We need a housing that keeps coolant round the two motors of a walking robot's hip or knee. The coolant may touch the motor cases.

Take the drive plate as datum. Both motors stand on it with their front faces, axes parallel and 36 mm apart. Each case is 30 mm in diameter and 64 mm long, and the encoder behind it must stay dry. A separate lid, 6 mm thick outside the housing, closes the end away from the plate and carries both hose ports. It plugs 4 mm into your opening. A separate baffle, bonded in your housing, shuts the gap between the motors, so that the coolant can't take the short way from port to port and runs round both.

A reducer of 110 mm diameter stands on the same plate, its axis at least 85 mm from the midpoint between the motors, square to the line that joins them. Expect water and glycol at up to 65 °C and 1 bar, and about 75 W of heat from each motor. We build eight a year.

The coolant has to surround two cylinders that are only 6 mm apart. I give each a water room of 18.5 mm radius, which leaves 3.5 mm round the case. Two such circles at 36 mm overlap, so one figure-eight room serves both motors.

At eight a year I mill it from solid 6061, which carries heat well and can be anodised against the coolant. The outside follows the room with a 3 mm wall, also at the waist, where hollow arcs join the circles. It passes the reducer by about 10 mm.

The end at the drive plate is a 4 mm floor with two bores of 30.4 mm. That leaves 0.2 mm all round for flexible epoxy, which seals the cases and gives a little as they warm up. The jacket is 56 mm long. With 6 mm of lid it ends 2 mm before the encoders.

The model, in CadQuery:

```python
"""Water jacket. z = 0 is the drive plate's face, and the housing runs from it toward -z; the two motors stand side by side along y."""

import math
import cadquery as cq

MOTOR_D = 30
TWIN = 36
JACKET_R = 21.5
JACKET_ROOM = 18.5
JACKET_L = 56
JACKET_FLOOR = 4
JACKET_WAIST = 48.5
BOND_LINE = 0.2  # flexible epoxy seals jacket and lid, and a swing of 60 K strains it by a tenth; the coolant, water and glycol with a rust inhibitor, wets the motors' cases


def polar(radius, angle, centre=(0, 0)):
    return centre[0] + radius * math.cos(math.radians(angle)), centre[1] + radius * math.sin(math.radians(angle))


def figure_eight(r, z):
    """Two arcs of radius r round the motors, joined by tangents to the hollow arcs of the waist, drawn at height z."""
    waist = r - JACKET_R - 30  # negative: a hollow corner
    way = math.degrees(math.atan2(TWIN / 2, JACKET_WAIST) - math.acos((r - waist) / math.hypot(JACKET_WAIST, TWIN / 2)))
    x1, y1 = polar(r, way, (0, -TWIN / 2))
    x2, y2 = polar(waist, way, (JACKET_WAIST, 0))
    return (
        cq.Workplane("XY", origin=(0, 0, z))
        .moveTo(x1, y1)
        .lineTo(x2, y2)
        .threePointArc((JACKET_WAIST + waist, 0), (x2, -y2))
        .lineTo(x1, -y1)
        .threePointArc((0, TWIN / 2 + r), (-x1, -y1))
        .lineTo(-x2, -y2)
        .threePointArc((-JACKET_WAIST - waist, 0), (-x2, y2))
        .lineTo(-x1, y1)
        .threePointArc((0, -TWIN / 2 - r), (x1, y1))
        .close()
    )


TWIN_SPOTS = [(0, -TWIN / 2), (0, TWIN / 2)]

jacket = (
    figure_eight(JACKET_R, -JACKET_L)
    .extrude(JACKET_L)
    .cut(figure_eight(JACKET_ROOM, -JACKET_L).extrude(JACKET_L - JACKET_FLOOR))
    .cut(
        cq.Workplane("XY")
        .pushPoints(TWIN_SPOTS)
        .circle(MOTOR_D / 2 + BOND_LINE)
        .extrude(-JACKET_FLOOR)
    )
)

result = jacket
```
